A welding turntable needs its central shaft, with a clear way of at least 50 mm for a hose. Heights are from the housing's top face, up positive.

- Two 32016 taper roller bearings, 80 mm bore, back to back. The upper inner ring ends at −4 mm under a 0.5 mm grease ring; the lower one ends at −105 mm. A KM16 nut (M80 × 2, 15 mm) with an MB16 tab washer sets the preload from below.
- Drive gear: 102 mm bore, from 15 to 39 mm, with four M10 threads on a 132 mm circle, at 60, 120, 240 and 300°.
- Table: underside at 61 mm, with a 90 mm bore and six M10 screws on the same circle, every 60° from 30°.
- Two 10 mm dowels, at 0 and 180° on that circle, locate gear and table.

The worst loads are 5.9 kN down, 900 N m of bending at the upper bearing, and 755 N m of torque. It turns at 1.8 rpm at most. 300 a year.

The hose asks for a hollow shaft and the bearings fix its outside at 80 mm. I bore it 60 mm. That leaves 10 mm of wall, and 4.5 mm under the groove for the tab washer. Bending of 900 N m makes only 26 MPa in this section, so plain C45 is enough.

It is turned in one piece, 199 mm long, and its bearing seat is ground. The upper ring is a press fit against a 100 mm shoulder. Below it the shaft is 0.024 mm smaller, so the lower ring can slide when the nut sets the preload. No tool or wheel can leave a sharp corner where the ground seat meets the shoulder, and a radius of 0.4 mm there would hold the grease ring off the shoulder. So an undercut 2 mm wide and 0.5 mm deep clears that corner; bending makes 28 MPa there. It leaves the grease ring 0.55 mm of play all round, so the fitter centres the ring by its even overhang past the shoulder before the bearing clamps it.

A 160 mm flange, 22 mm thick, lies between gear and table and serves both. Gear screws sink 11 mm into it from above, and table screws thread into it between them. Two dowels at 66 mm radius could carry all 755 N m at 73 MPa in shear. A 90 mm pilot, 14 mm high, centres the table.

The model, in CadQuery:

```python
"""Spindle."""

from math import cos, hypot, radians, sin
import cadquery as cq

CLEAR = {3: 3.4, 4: 4.5, 5: 5.5, 6: 6.6, 8: 9, 10: 11, 12: 13.5}
COUNTERBORE = {8: 14.5, 10: 17.5}
DOWEL_D = 10
DOWEL_PRESS = 0.03
GEAR_Z = 15
GEAR_WIDTH = 24
GEAR_BORE = 102
SLEEVE_LENGTH = 105
BEARING_BORE = 80
BEARING_T = 29
UPPER_SEAT, LOWER_SEAT = -33, BEARING_T - SLEEVE_LENGTH  # the nut stands clear of the sleeve, for a hook spanner
SHOULDER_D, GREASE_RING_T = 100, 0.5
NUT_T = 15
SPINDLE_BORE, SPINDLE_FLANGE_D, SPINDLE_PCD, SPINDLE_PILOT_D, SPINDLE_PILOT = 60, 160, 132, 90, 14
NUT_Z = LOWER_SEAT - BEARING_T
SPINDLE_END = NUT_Z - NUT_T - 4
TAB_WAY_WIDTH, TAB_WAY_DEPTH, TAB_WAY_LENGTH, TAB_WAY_R = 10.6, 5.5, 21, 3.3
GEAR_SCREW_WAYS, GEAR_DOWEL_WAYS, TABLE_SCREW_WAYS = (60, 120, 240, 300), (0, 180), range(30, 360, 60)
TABLE_Z = 61


def polar(r, angle):
    return r * cos(radians(angle)), r * sin(radians(angle))


def ring_of(pcd, ways):
    return [polar(pcd / 2, way) for way in ways]


def chamfered(outline):
    """The corners of an outline; a third number at a corner is its chamfer."""
    corners = []
    for k, (x, y, *size) in enumerate(outline):
        for nx, ny, *_ in (outline[k - 1], outline[(k + 1) % len(outline)]) if size else ():
            share = size[0] / hypot(nx - x, ny - y)
            corners.append((x + (nx - x) * share, y + (ny - y) * share))
        corners += [] if size else [(x, y)]
    return corners


def turned(outline):
    """A solid of revolution about Z; the corners of its outline are radius and height."""
    return cq.Workplane("XZ").polyline(chamfered(outline)).close().revolve(360, (0, 0, 0), (0, 1, 0))


CONE_SEAT_R = BEARING_BORE / 2 + 0.012
GEAR_TOP, CONE_Z = GEAR_Z + GEAR_WIDTH, UPPER_SEAT + BEARING_T
SHOULDER_Z = CONE_Z + GREASE_RING_T
UNDERCUT_WIDTH, UNDERCUT_DEPTH = 2, 0.5  # clears the corner of seat and shoulder, so that the grease ring lies flat
SPINDLE = [(SPINDLE_BORE / 2, SPINDLE_END, 1), (BEARING_BORE / 2, SPINDLE_END, 1.5), (BEARING_BORE / 2, UPPER_SEAT - 4),
           (CONE_SEAT_R, UPPER_SEAT), (CONE_SEAT_R, SHOULDER_Z - UNDERCUT_WIDTH), (CONE_SEAT_R - UNDERCUT_DEPTH, SHOULDER_Z - UNDERCUT_WIDTH),
           (CONE_SEAT_R - UNDERCUT_DEPTH, SHOULDER_Z), (SHOULDER_D / 2 - 1, SHOULDER_Z), (SHOULDER_D / 2, SHOULDER_Z + 1),
           (SHOULDER_D / 2, GEAR_Z - 3), (GEAR_BORE / 2 - 0.02, GEAR_Z - 1), (GEAR_BORE / 2 - 0.02, GEAR_TOP),
           (SPINDLE_FLANGE_D / 2, GEAR_TOP, 0.5), (SPINDLE_FLANGE_D / 2, TABLE_Z, 0.5), (SPINDLE_PILOT_D / 2 - 0.03, TABLE_Z),
           (SPINDLE_PILOT_D / 2 - 0.03, TABLE_Z + SPINDLE_PILOT, 1), (SPINDLE_BORE / 2, TABLE_Z + SPINDLE_PILOT, 1)]
THREAD_RELIEF, RELIEF_D, GEAR_SINK = (NUT_Z + 2, NUT_Z + 6), 77, 11
GEAR_SCREWS, GEAR_DOWELS, TABLE_SCREWS = (ring_of(SPINDLE_PCD, ways) for ways in (GEAR_SCREW_WAYS, GEAR_DOWEL_WAYS, TABLE_SCREW_WAYS))


def tab_way(z=0):
    """The groove for the lock washer's inner tab."""
    return (
        cq.Workplane("XY", origin=(BEARING_BORE / 2, 0, z))
        .rect(2 * TAB_WAY_DEPTH, TAB_WAY_WIDTH)
        .extrude(TAB_WAY_LENGTH)
        .edges("|Z")
        .fillet(TAB_WAY_R)
    )


low, high = THREAD_RELIEF
relief = turned([(RELIEF_D / 2, low), (BEARING_BORE, low), (BEARING_BORE, high), (RELIEF_D / 2, high)])

spindle = (
    turned(SPINDLE)
    .cut(relief)
    .copyWorkplane(cq.Workplane("XY", origin=(0, 0, TABLE_Z)))
    .pushPoints(GEAR_SCREWS)
    .cboreHole(CLEAR[10], COUNTERBORE[10], GEAR_SINK, TABLE_Z - GEAR_TOP)
    .pushPoints(TABLE_SCREWS)
    .hole(10, TABLE_Z - GEAR_TOP)
    .pushPoints(GEAR_DOWELS)
    .hole(DOWEL_D - DOWEL_PRESS, TABLE_Z - GEAR_TOP)
    .cut(tab_way(SPINDLE_END))
)

result = spindle
```
